Outer half of the smooth cover round a robot's right elbow and upper arm. Datum: the elbow axis, and the parting plane through the arm's centreline. "Out" is away from that plane, "up" toward the shoulder.

- Elbow drive: 100 mm diameter, to 37 mm out.
- Arm frame: outer face 46 mm out; its top ring starts 142 mm up. It has radius 38 round the elbow axis, and is 36 mm wide from 78 mm up.
- An elbow cover, screwed to the frame, seats 48 mm out. Its outline has radius 46 round the elbow axis and 23 round a point 82 mm up; a lip 1.5 mm deep is set in by 4.3.
- The elbow joint folds to 135°, which the left arm's mirrored shell needs. On the right, the forearm's sleeve meets the upper arm at about 120°, and the controller stops short of that. The forearm's own 100 mm drive starts 71 mm from the elbow axis.
- A 78 mm disc carries that drive, 61 to 71 mm from the elbow axis. Its screw heads come within 57 mm of the axis, and reach 30.5 mm out.
- A cable swings with the forearm at the parting plane, and reaches 2 mm out.
- Beside the fold, the inner half reaches 17.5 mm across the parting plane.
- A 10 mm square cable mount sticks on behind, 38 mm up and 25 out.
- Three a year.

Three a year, with curves on every side: I print it in PETG. The wall is 2.5 mm.

The elbow drive sets the size. Its 50 mm radius, 1 mm of air and the wall make 53.5 mm round the elbow. There the outer side's inner face lies 0.4 mm further out than the frame.

The shell has no screws. A ledge 48 mm out follows the elbow cover's outline, and the cover's rim traps the shell against the inner half, which is screwed to the frame. The opening inside the ledge is set in by 4 mm, so the lip drops in with 0.3 mm to spare. Cut from the wall alone, the ledge would thin to about 0.3 mm at its upper end, where the shell's side leans outward: too thin to print soundly or to hold. So a band inside thickens it to 46.4 mm out, which makes it 1.6 mm thick all round and still clears the frame by 0.4 mm. The band ends 2 mm past the cover's outline; at 3 mm it would break through the shell's rounded edge at the elbow.

In front, a round hollow of 103 mm takes the folded forearm's drive, with 1.5 mm round it and 1 mm ahead. Toward the elbow it narrows to 86 mm, and its floor stays 1.5 mm ahead of the disc. A slot, cut 31.5 mm out from the parting plane, lets the cable and the disc's screw heads swing, the heads with 1 mm to spare, and a notch at the parting edge takes the inner half's tongue. A flat 12 mm pad gives the cable mount a true seat on the curved back.

The part in FreeCAD (millimetres):

```python
"""Right outer arm shell. The elbow axis runs along X at y = 0, z = -300, and x = 0 is the parting plane; out is -X, up is +Z and the front is -Y."""

import math
import FreeCAD as App
import Part
from FreeCAD import Vector


def polar(radius, angle):
    return Vector(radius * math.cos(math.radians(angle)), radius * math.sin(math.radians(angle)), 0)


UPPER_ARM = 300
ELBOW_LIMIT = 135
Z_REAR = 72
SEAT_T = 8
J3_FACE = 78
J4_FACE = 38
SPINE_DEEP = 18
SPINE_HALF = 18
ARM_TOP = -(J3_FACE + Z_REAR + SEAT_T)
WALL = 2.5
ELBOW_R = 53.5


def spot(axis, point, along):
    """The point whose sketch coordinates are (x, y) across Z, (y, z) across X or (x, z) across Y."""
    u, v = point
    return Vector(*{"X": (along, u, v), "Y": (u, along, v), "Z": (u, v, along)}[axis])


def across(axis, along):
    turn = {"X": App.Rotation(Vector(1, 1, 1), 120), "Y": App.Rotation(Vector(1, 0, 0), 90), "Z": App.Rotation()}[axis]
    return App.Placement(spot(axis, (0, 0), along), turn)


def joined(arcs):
    """The face inside a round of corners (one point) and arcs (three points), joined by lines."""
    edges = []
    for arc, following in zip(arcs, arcs[1:] + arcs[:1]):
        if len(arc) == 3:
            edges.append(Part.Arc(*arc).toShape())
        if (arc[-1] - following[0]).Length > 1e-6:
            edges.append(Part.LineSegment(arc[-1], following[0]).toShape())
    return Part.Face(Part.Wire(edges))


def outline(*points):
    """A polygon; a third number rounds that corner."""
    arcs = []
    for k, (u, v, *radius) in enumerate(points):
        corner = Vector(u, v, 0)
        if not any(radius):
            arcs.append([corner])
            continue
        back, on = ((Vector(*points[j % len(points)][:2], 0) - corner).normalize() for j in (k - 1, k + 1))
        half, r = math.acos(back.dot(on)) / 2, radius[0]
        arcs.append([corner + back * (r / math.tan(half)), corner + (back + on).normalize() * (r / math.sin(half) - r), corner + on * (r / math.tan(half))])
    return joined(arcs)


def belt(*discs):
    """What a belt encloses that runs anticlockwise round discs (u, v, radius) and points (u, v)."""
    discs = [(*d, 0)[:3] for d in discs]
    normals = [math.degrees(math.atan2(b[1] - a[1], b[0] - a[0]) - math.acos((a[2] - b[2]) / math.dist(a[:2], b[:2]))) for a, b in zip(discs, discs[1:] + discs[:1])]
    return joined([[Vector(u, v, 0) + polar(r, normals[k - 1] + share * ((normals[k] - normals[k - 1]) % 360)) for share in ((0, 0.5, 1) if r else (0,))] for k, (u, v, r) in enumerate(discs)])


def oblong(u0, u1, v0, v1, r=0):
    return outline((u0, v0, r), (u1, v0, r), (u1, v1, r), (u0, v1, r))


def prism(axis, sketch, start, end, at=App.Placement()):
    face = sketch.transformed((at * across(axis, start)).toMatrix())
    return face.extrude(at.Rotation.multVec(spot(axis, (0, 0), end - start)))


def spine_plan(grow=0):
    half = SPINE_HALF + grow
    return belt((0, -UPPER_ARM, 38 + grow), (half, -222), (half, ARM_TOP), (-half, ARM_TOP), (-half, -222))


def tilt(axis, angle):
    return App.Placement(Vector(0, 0, 0), App.Rotation(axis, angle))


ELBOW = App.Placement(Vector(0, 0, -UPPER_ARM), App.Rotation())
SCOOP = ELBOW * tilt(Vector(1, 0, 0), 180 - ELBOW_LIMIT)
ARM_ROWS = ((ARM_TOP - 0.5, -52, 52, 52, 51), (-180, -51, 52, 48, 42), (-210, -49.5, 55, 47, 28), (-250, -49, 58, 51, 14), (-UPPER_ARM, -49, 58, ELBOW_R, 9))


def limb_body(rows, wall):
    sections = [oblong(x0 + wall, x1 - wall, wall - half, half - wall, r - wall).transformed(across("Z", z).toMatrix()).OuterWire for z, x0, x1, half, r in rows]
    body = Part.makeLoft(sections, True, False, False, 8)
    z, x0, x1, half, r = rows[-1]
    end = outline((x0 + wall, 0), (x0 + wall, wall - half, r - wall), (x1 - wall, wall - half, r - wall), (x1 - wall, 0))
    end = end.transformed(across("Z", z).toMatrix()).revolve(Vector(0, 0, z), Vector(1, 0, 0), 180)
    return body.fuse(end).removeSplitter()


def upper_arm_body(wall):
    """The front is scooped where the forearm folds against it."""
    profile = [(0, 59.5 - wall), (86 + wall, 59.5 - wall), (103 + 2 * wall, 70 - wall / 2), (103 + 2 * wall, 150), (0, 150), (0, 59.5 - wall)]
    turned = Part.Face(Part.makePolygon([Vector(d / 2, 0, z) for d, z in profile])).revolve(Vector(0, 0, 0), Vector(0, 0, 1), 360)
    body = limb_body(ARM_ROWS, wall)
    body = body.cut(turned.transformed((SCOOP * tilt(Vector(0, 0, 1), 90)).toMatrix()))
    return body.cut(prism("Y", outline((-43 - wall / 2, 59.5 - wall), (43 + wall / 2, 59.5 - wall), (53, 70), (-53, 70)), -25, 12, SCOOP * tilt(Vector(1, 0, 0), 16)))


def upper_arm_shell():
    shell = upper_arm_body(0).cut(upper_arm_body(WALL))
    return shell.cut(prism("X", outline((0, 0), (48, -60), (-70, -60), (-70, 29), (-29.5, 69.5), (-15.5, 55.5)), -31.5, 31.5, ELBOW))


def make_outer_arm_shell():
    shell = upper_arm_shell()
    shell = shell.cut(prism("X", oblong(-70, 70, -370, -150), 0, 80))
    shell = shell.cut(prism("X", spine_plan(0.5), -J4_FACE, 0))
    shell = shell.cut(prism("X", oblong(19.7, 60, 50, 80.3), -SPINE_DEEP + 0.2, 0, SCOOP))
    shell = shell.cut(prism("X", outline((-42, -232), (-12, -262), (-12, -202)), -36, 0))  # the scoop ends square against the frame
    shell = shell.fuse(prism("X", elbow_plan(-2), -46.4, -48)).removeSplitter()  # keeps the ledge thick where the side leans outward
    shell = shell.cut(prism("X", elbow_plan(4), -60, -40))
    shell = shell.cut(prism("X", elbow_plan(-0.3), -60, -48))
    shell = shell.fuse(prism("Y", oblong(-31, -19, -268, -256, 2), 51.2, 53.2))
    return shell.removeSplitter()


def elbow_plan(inset):
    return belt((0, -UPPER_ARM, 46 - inset), (0, -218, 23 - inset))


result = make_outer_arm_shell()
Part.show(result)
```
